- Turns a servo's rotation into the pull of a steering rod.
- Datum: underside of the hub, on the shaft's axis, z up.
- Shaft: 25-tooth spline, 5.9 across the tips and 5.2 across the roots, reaching up to z 4.8, with an M3 thread in its end. Users may add a centre screw, but the arm must hold without one.
- At neutral one spline tooth points at the servo's lead end, and the arm must stand 103 degrees anticlockwise from it.
- Ball links screw into M3 threads at 20 and 24 mm.
- In a stall, 4.4 N m, or 183 N across the arm at 24 mm.
- Below it: a fixed collar 14.5 across at z -0.2, and the servo's top at z -2.1. It swings 90 degrees each way.
- No play on the shaft; rain and mud; as light as is sensible.
- 5,000 a year.

To hold without a centre screw and without play, the hub clamps. A 0.7 slit runs from the socket through the tail, and an M2.5 screw 5.7 behind the axis draws it shut. The tail is notched for the screw's head.

The socket is 4.8 deep and broached with 0.03 of play, so the arm slides on before it is clamped. A broach can't cut teeth right up to a closed floor, where it has no run-out and its chips no room. So a groove 6.1 across, from z 4.2 to 4.8, is cut ahead of the broaching; the shaft's end still seats on the floor. The socket's teeth are turned 12.2 degrees from the blade's line, which brings the arm to 103 degrees at neutral. In a stall they press on the spline with about 57 MPa, over the 3.8 of full teeth that the groove leaves, which 6061-T6 takes.

The hub is 7 thick. The blade is 4.5, cut away from below, so link screws can stand out 4.6 mm before they reach the servo's top. It tapers from 12.5 to 7.5 wide and has a 3.2 window. Beside the window, 183 N makes about 34 MPa by bending the blade as a whole. Each rail also carries half of it, 92 N, over half of the window's 7.1 straight length, which adds about 29 MPa at the hub's end, where a rail is 3.9 wide. The sum, 63 MPa, is under a quarter of the 276 at which 6061-T6 yields, so the blade can spare the metal. It is milled from block and anodised against the weather.

The model, in build123d:

```python
"""Arm."""

import math
from collections import namedtuple
from build123d import *

ON_FLOOR = (Align.CENTER, Align.CENTER, Align.MIN)
HANGING = (Align.CENTER, Align.CENTER, Align.MAX)
EDGE_BREAK = 0.1
Screw = namedtuple("Screw", "d pitch length head_d key clearance")
PINCH_SCREW = Screw(2.5, 0.45, 8, 4.5, 2, 2.7)
SPLINE_TEETH = 25
SPLINE_D = 5.9
SPLINE_ROOT_D = 5.2
SPLINE_LAND = 2.4  # degrees of flat on each tip and root
ARM_ANGLE = 103
ARM_H, BLADE_THICK, HUB_R, STEP_R, TIP_R, ARM_CHAMFER = 7, 4.5, 6.25, 6.3, 3.75, 0.4
LINK_HOLES = (20, 24)
LINK_THREAD = 3
LINK_SINK_D = 3.5
WINDOW_FROM, WINDOW_TO, WINDOW_W = 7.7, 14.8, 3.2
TAIL_L, TAIL_R, NOTCH_X, NOTCH_Y = 9.5, 3, -2.9, 3.7
PINCH_X, SLIT_W = -5.7, 0.7
RECESS_D, RECESS_DEPTH, HORN_HOLE_D = 7, 1, 3.2
SOCKET_PILOT, SOCKET_DEPTH, SOCKET_PLAY = 5.3, 4.8, 0.03
RUNOUT_D, RUNOUT_H = 6.1, 0.6  # groove at the socket's floor, cut ahead of the broaching
SOCKET_PHASE = -ARM_ANGLE % (360 / SPLINE_TEETH)


def polar(radius, degrees):
    return radius * math.cos(math.radians(degrees)), radius * math.sin(math.radians(degrees))


def serration(play=0, phase=0):
    """The corners of the spline's outline."""
    pitch = 360 / SPLINE_TEETH
    tooth = [(SPLINE_ROOT_D, SPLINE_LAND - pitch), (SPLINE_D, -SPLINE_LAND), (SPLINE_D, SPLINE_LAND), (SPLINE_ROOT_D, pitch - SPLINE_LAND)]
    return [polar((d + play) / 2, phase + k * pitch + a / 2) for k in range(SPLINE_TEETH) for d, a in tooth]


def level(part, z):
    """The largest flat face at that height."""
    return part.faces().filter_by(Plane.XY).filter_by_position(Axis.Z, z - 1e-4, z + 1e-4).sort_by(SortBy.AREA)[-1]


def arm_outline():
    """The arm from above, before its notch: a tapered blade, the hub and the square tail."""
    reach = LINK_HOLES[-1]
    flank_angle = math.degrees(math.acos((HUB_R - TIP_R) / reach))
    (hub_x, hub_y), (tip_x, tip_y) = polar(HUB_R, flank_angle), polar(TIP_R, flank_angle)
    notch = (NOTCH_X, math.sqrt(HUB_R**2 - NOTCH_X**2))
    with BuildSketch() as outline:
        with BuildLine():
            RadiusArc((0, -HUB_R), (hub_x, -hub_y), -HUB_R)
            Line((hub_x, -hub_y), (reach + tip_x, -tip_y))
            ThreePointArc((reach + tip_x, -tip_y), (reach + TIP_R, 0), (reach + tip_x, tip_y))
            Line((reach + tip_x, tip_y), (hub_x, hub_y))
            RadiusArc((hub_x, hub_y), notch, -HUB_R)
            Polyline(notch, (-TAIL_L, notch[1]), (-TAIL_L, -HUB_R), (0, -HUB_R))
        make_face()
    return outline.sketch


with BuildPart() as arm:
    extrude(arm_outline(), ARM_H)
    chamfer([e for e in arm.edges().group_by(Axis.Z)[-1] if e.bounding_box().max.X > NOTCH_X / 2], ARM_CHAMFER)
    # The blade is thinner than the hub
    with BuildSketch():
        Rectangle(LINK_HOLES[-1] + 2 * TIP_R, 4 * HUB_R, align=(Align.MIN, Align.CENTER))
        Circle(STEP_R, mode=Mode.SUBTRACT)
    extrude(amount=ARM_H - BLADE_THICK, mode=Mode.SUBTRACT)
    # Tail: notched for the screw's head, rounded above and below
    with Locations((NOTCH_X, NOTCH_Y)):
        Box(TAIL_L, HUB_R, ARM_H, align=(Align.MAX, Align.MIN, Align.MIN), mode=Mode.SUBTRACT)
    with BuildSketch(Plane.XZ.offset(-2 * HUB_R)) as side:
        with Locations((-TAIL_L, 0)):
            Rectangle(2 * LINK_HOLES[-1], ARM_H, align=Align.MIN)
        fillet(side.vertices().group_by(Axis.X)[0], TAIL_R)
    extrude(amount=4 * HUB_R, mode=Mode.INTERSECT)
    # Window, recess and the M3 holes for a ball link
    with BuildSketch():
        with Locations(((WINDOW_FROM + WINDOW_TO) / 2, 0)):
            SlotCenterToCenter(WINDOW_TO - WINDOW_FROM, WINDOW_W)
    extrude(amount=ARM_H, mode=Mode.SUBTRACT)
    with Locations((0, 0, ARM_H)):
        CounterBoreHole(HORN_HOLE_D / 2, RECESS_D / 2, RECESS_DEPTH)
    chamfer([e for wire in level(arm, ARM_H).inner_wires() for e in wire.edges()], ARM_CHAMFER)
    with Locations(*[(x, 0, ARM_H) for x in LINK_HOLES]):
        CounterSinkHole(LINK_THREAD / 2, LINK_SINK_D / 2, counter_sink_angle=90)
    # Socket for the 25-tooth spline
    with BuildSketch():
        Polygon(*serration(SOCKET_PLAY, SOCKET_PHASE), align=None)
        Circle(SOCKET_PILOT / 2)
    extrude(amount=SOCKET_DEPTH, mode=Mode.SUBTRACT)
    with Locations((0, 0, SOCKET_DEPTH)):
        Cylinder(RUNOUT_D / 2, RUNOUT_H, align=HANGING, mode=Mode.SUBTRACT)
    Cone(SPLINE_D / 2 + EDGE_BREAK, SOCKET_PILOT / 2 - EDGE_BREAK, (SPLINE_D - SOCKET_PILOT) / 2 + 2 * EDGE_BREAK, align=ON_FLOOR, mode=Mode.SUBTRACT)
    # Slit and pinch screw: clear on the head's side, tapped beyond
    Box(TAIL_L, SLIT_W, ARM_H, align=(Align.MAX, Align.CENTER, Align.MIN), mode=Mode.SUBTRACT)
    with Locations(Location((PINCH_X, 0, ARM_H / 2), (-90, 0, 0))):
        Cylinder(PINCH_SCREW.clearance / 2, HUB_R, align=ON_FLOOR, mode=Mode.SUBTRACT)
        Cylinder(PINCH_SCREW.d / 2, HUB_R, align=HANGING, mode=Mode.SUBTRACT)

result = arm.part
```
